We need the outer tube of a telescopic link that keeps a therapy table level. Datum: the upper face of the lower end plug's collar, which is 32 mm wide and on which the tube stands. Above it the plug has a spigot 25.6 mm across and 40 mm long, with a 6 mm cross pin 30 mm up. An inner tube 25.4 mm outside slides in yours; its lower end stands 125 mm above the datum at the lowest table setting and 425 mm at the highest. An 8 mm index pin enters from one side at 518.5 mm, square to the cross pin. Its plunger sits in an aluminium saddle 24 mm high, fixed on there. The upper plug comes down to 595 mm. Compression: 1,000 N over as much as 1,005 mm between ball joints. Visible, indoors. 300 a year.

Drawn tube of 32 x 3 mm in 6061-T6 meets both neighbours as it comes: it is flush with the collar, and its 26 mm bore leaves 0.4 mm of play on the spigot and 0.6 mm on the inner tube. It needs no boring, and the alloy can be welded to the saddle.

The length is 550 mm. At the highest setting the inner tube is still 125 mm inside, about five of its diameters, and at the lowest the upper plug stays 45 mm away.

Compression goes straight from the tube's end into the collar; the 6 mm cross hole at 30 mm only keeps the plug in place. The index hole is 8.2 mm, in one wall. With 1,000 N it sees 1,000 / (8 × 3) = 42 MPa, before the saddle takes its share. Buckling is far off: even a link as slender as a 25.4 x 2.5 mm tube over its whole length would stand about 8 kN.

The part in OpenSCAD (millimetres):

```openscad
// Link tube.

$fn = 96;

BASE_TOP = 80;
PLATE_T = 4;
BEARER_H = 25;
PIVOT_Z = 200;
INDEX_PIN = 8;
INDEX_HOLE = INDEX_PIN + 0.2;
FORK_PIN_D = 6;
YOKE_Z = 1030;
CARRIER_Z = 1052;
LINK_L = YOKE_Z - PIVOT_Z;
LINK_LUG_Z = BASE_TOP - PLATE_T - BEARER_H;
LINK_LUG_L = (CARRIER_Z - LINK_LUG_Z - LINK_L) / 2;
LINK_NECK = 30;
LINK_Z = LINK_LUG_Z + LINK_LUG_L;
LINK_TUBE = [32, 3, 550];  // diameter, wall, length
// along the plug, for the outer and the inner tube
LINK_SHOULDERS = [5, 45];
LINK_PINS = [35, 53];
LINK_INDEX_Z = 690;
LINK_TUBE_Z = LINK_Z + LINK_NECK + LINK_SHOULDERS[0];
eps = 0.1;

module plain_tube(d, wall, length) {
    difference() {
        cylinder(d = d, h = length);
        translate([0, 0, -eps])
            cylinder(r = d / 2 - wall, h = length + 2 * eps);
    }
}

d = LINK_TUBE[0];

difference() {
    plain_tube(d, LINK_TUBE[1], LINK_TUBE[2]);

    // fork pin, through both walls
    translate([0, 0, LINK_PINS[0] - LINK_SHOULDERS[0]])
        rotate([0, 90, 0])
            cylinder(d = FORK_PIN_D, h = d + 2 * eps, center = true);

    // index hole, through the +y wall only
    translate([0, 0, LINK_INDEX_Z - LINK_TUBE_Z])
        rotate([-90, 0, 0])
            cylinder(d = INDEX_HOLE, h = d / 2 + eps);
}
```
